Join a robot's vertical slide to the tool plate in front of it. The slide is a channel with inner faces 52 mm apart; from its lower end and middle, screws for M5 come through its floor at ±14 mm, at heights 8 and 67. The tool plate's back is 50 mm ahead of that floor, with holes for M5 at ±14 mm, height 8, and one for M6 in the middle at height 67. At the top of the stroke the head's cover comes down to height 78 between slide and plate. The tool weighs 6 kg and hangs up to 183 mm ahead of the slide's floor. The part moves with the slide, so spare mass costs speed.

A tool of 59 N at 183 mm makes 10.8 N m at the slide. Across screw rows 59 mm apart that is about 180 N in the upper pair, so stiffness and a square fit matter more than strength. I mill a block of 6061, 50 mm deep and 75 mm high, which stops 3 mm under the cover. Its 51.9 mm width drops between the channel's ribs with 0.05 mm on each side, so the ribs keep it straight.

All threads lie near the top and bottom, so the middle can go: a pocket of 30 x 39 mm, 44 mm deep from one side, saves about 132 g of 525 g. It leaves walls of 10 mm at back and front, a web of 7.9 mm on the far side and 18 mm of solid metal round both rows of threads. Its 8 mm corners let a stout cutter reach that depth.

CAD program (FreeCAD, mm):

```python
"""Slide foot. The slide's floor is at x = 38, and its lower end, from which heights are measured, at z = -97."""

from math import radians, tan

import FreeCAD as App
import Part
from FreeCAD import Vector

FRONT = Vector(1, 0, 0)
BACK = Vector(-1, 0, 0)


def grid(xs, ys):
    return [(x, y) for x in xs for y in ys]


def pair(half, middle=0):
    return (middle - half, middle + half)


PITCH = {3: 0.5, 4: 0.7, 5: 0.8, 6: 1, 8: 1.25}
MINI_15 = (15, 10, 3, 32, 16, 4, 42, (20, 25, 4))  # MGN15C: rail width, height, screw; block width, top, gap, length, holes and their depth
FRAME_T = 10
SLIDE_X = FRAME_T + MINI_15[4]
SLIDE_T = 12
SLIDE_HALF = 32
SLIDE_Z = (-97, 189)
RIB_T = 6
RIB_PLAY = 0.05
HOLDER_HALF = SLIDE_HALF - RIB_T - RIB_PLAY
FOOT_TOP, FOOT_ROWS, FOOT_POCKET = -22, (-89, -30), ((48, 78), (-79, -40), 44)
FOOT_SCREWS, TOOL_SCREWS, TOOL_BOLT = grid(pair(14), FOOT_ROWS), grid(pair(14), FOOT_ROWS[:1]), (0, FOOT_ROWS[1])
TOOL_X = 88


def block(x, y, z):
    return Part.makeBox(x[1] - x[0], y[1] - y[0], z[1] - z[0], Vector(x[0], y[0], z[0]))


def drill(shape, way, level, points, d, depth, point=False):
    """Holes; a blind one ends in the drill's 118 degree point."""
    for y, z in points:
        start = Vector(level, y, z)
        shape = shape.cut(Part.makeCylinder(d / 2, depth, start, way * -1))
        if point:
            shape = shape.cut(Part.makeCone(d / 2, 0, d / 2 / tan(radians(59)), start - way * depth, way * -1))
    return shape


def tapped(shape, way, level, points, m, depth):
    """Blind threads, drilled three pitches deeper."""
    shape = drill(shape, way, level, points, m, depth)
    return drill(shape, way, level, points, m - PITCH[m], depth + 3 * PITCH[m], point=True)


SLIDE_FACE = SLIDE_X + SLIDE_T

x, z, deep = FOOT_POCKET
foot = block((SLIDE_FACE, TOOL_X), pair(HOLDER_HALF), (SLIDE_Z[0], FOOT_TOP))
pocket = block(x, (HOLDER_HALF - deep, HOLDER_HALF), z)
pocket = pocket.makeFillet(8, [e for e in pocket.Edges if abs(e.tangentAt(e.FirstParameter).y) > 0.99])
foot = foot.cut(pocket)
foot = tapped(foot, BACK, SLIDE_FACE, FOOT_SCREWS, 5, 12)
foot = tapped(foot, FRONT, TOOL_X, TOOL_SCREWS, 5, 12)
foot = tapped(foot, FRONT, TOOL_X, [TOOL_BOLT], 6, 14)

result = foot
Part.show(result)
```
